Two arms run forward under a training chair's leg unit and hold the drive that spreads the legs. This is one arm; 400 are needed a year.

Lengths run rearward from the centre of the front cross tube, which is 30 mm square and welded underneath.
- A side plate is welded to the outer face from 508 to 690 mm, and is the arm's only support.
- A 3 mm bracket for the drive's rear end is welded to the inner face at 310 mm.
- A thin cover lies on top. It is held by M5 screws on the arm's centre line, at -5 and 463 mm, with access from above only.
- At peak, each arm takes 1.3 kN along its length, acting 115 mm above its axis.
- The cover needs a flat seat, flush along the whole arm.

The load is mostly bending from a force that runs above the arm: 1.3 kN × 115 mm = 150 N m. At a screw hole, square tube of 30 × 30 × 1.6 mm has a section modulus of about 1,300 mm³ at its top, so it sees 115 MPa, and 8 MPa more from the pull itself. Mild steel yields at 235 MPa, so it bears that with a factor of 1.9, and it welds easily.

Flat faces suit all the neighbours. The side plate and the bracket lie against the flanks, the cross tube lies below, and the cover lies on top.

The arm is sawn 720 mm long, from 30 mm ahead of the cross tube's centre to the rear end of its weld to the side plate. That weld is 182 mm long.

A 1.6 mm wall is too thin to tap for M5, and a loose nut can't be reached. Two 7 mm holes in the top wall therefore take blind rivet nuts with flush heads, 25 and 493 mm from the front end. They are drilled in a jig.

CAD program (build123d, mm):

```python
"""Carrier tube.

It stands on its front end at z = 0, with its top toward +x.
The Y sizes start 100 mm ahead of the front cross tube's centre.
"""

from build123d import *

LIGHT_TUBE = (30, 30, 1.6)
RIVET_HOLE = 7  # for M5 rivet nuts
DECK_SCREWS_Y = (95, 563)
ARM_TUBE_Y = (70, 790)
HIGH = (Align.CENTER, Align.CENTER, Align.MAX)
X, Y, Z = Vector(1, 0, 0), Vector(0, 1, 0), Vector(0, 0, 1)


def at(origin, z=Z, x=None):
    """A place with its z along z."""
    return Location(Plane(origin=Vector(origin), z_dir=z, x_dir=x or (Y if abs(Vector(z).normalized().X) > 0.99 else X)))


def bore(d, places, depth):
    """Holes that go depth deep against the z of each place."""
    with Locations(*places):
        Cylinder(d / 2, depth, align=HIGH, mode=Mode.SUBTRACT)


def box_tube(section, length):
    w, h, wall = section
    with BuildPart() as tube:
        with BuildSketch():
            RectangleRounded(w, h, 2 * wall)
            RectangleRounded(w - 2 * wall, h - 2 * wall, wall, mode=Mode.SUBTRACT)
        extrude(amount=length)
    return tube.part


with BuildPart() as tube:
    add(box_tube(LIGHT_TUBE, ARM_TUBE_Y[1] - ARM_TUBE_Y[0]))
    bore(RIVET_HOLE, [at((LIGHT_TUBE[0] / 2, 0, y - ARM_TUBE_Y[0]), X) for y in DECK_SCREWS_Y], LIGHT_TUBE[2])

result = tube.part
```
